A camera looks down through a hole in a robot's floor, and a clear window lies over the hole on the inside. This piece seals the window to the floor.
- Floor: flat steel, 54 mm hole.
- Window: 88 × 88 mm, 3 mm acrylic, corners of 8 mm radius, centred on the hole.
- Four studs at ±34 mm both ways, each with a spacer ring 8 mm across and 2 mm high that sets the gap.
- The view must stay free.
- Water jets from below; the acrylic must not be strained.
- 2,500 a year.

The spacers fix the gap at 2 mm, so the seal only has to fill it. I choose soft EPDM sponge, 3 mm thick. It is squeezed by a third, enough to follow the floor. The grade must push back with no more than 12 kPa at that squeeze, because the window is held only at its studs. Over 5,200 mm² that makes 62 N. Taken as a beam 88 mm wide and 3 mm thick over the 68 mm between studs, the acrylic then bows by 0.4 mm at most and carries 4 MPa, against the 10 MPa or so that it bears for years. The sponge stays squeezed by a fifth even there. A common 35 kPa grade could take the acrylic past its limit, so the 12 kPa goes on the drawing.

It covers the window's whole face instead of being a thin ring. Water has to cross 17 mm of sponge from the hole to the nearest edge or stud, and the push on the window is spread all round the hole.

The opening is 54 mm like the floor's, so nothing enters the view. The stud holes are 8.4 mm, so the sponge goes round the spacers and never gets under them, where it would spoil the gap. It is a flat outline with five holes, cut in one stroke of a steel-rule die.

CAD program (CadQuery, mm):

```python
"""Window gasket. Sponge, squeezed a third when the window seats on its spacers."""

import cadquery as cq

SIDES = (1, -1)  # right, left
CAMERA_HOLE = 54
WINDOW_W = 88
CAMERA_SPOTS = [(a * 34, b * 34) for a in SIDES for b in SIDES]
WINDOW_GASKET_T = 3
WINDOW_SPACER_D = 8


result = (
    cq.Workplane("XY")
    .rect(WINDOW_W, WINDOW_W)
    .extrude(WINDOW_GASKET_T)
    .edges("|Z")
    .fillet(8)
    .faces(">Z")
    .workplane(origin=(0, 0, WINDOW_GASKET_T))
    .hole(CAMERA_HOLE)
    .faces(">Z")
    .workplane(origin=(0, 0, WINDOW_GASKET_T))
    .pushPoints(CAMERA_SPOTS)
    .hole(WINDOW_SPACER_D + 0.4)
)
```
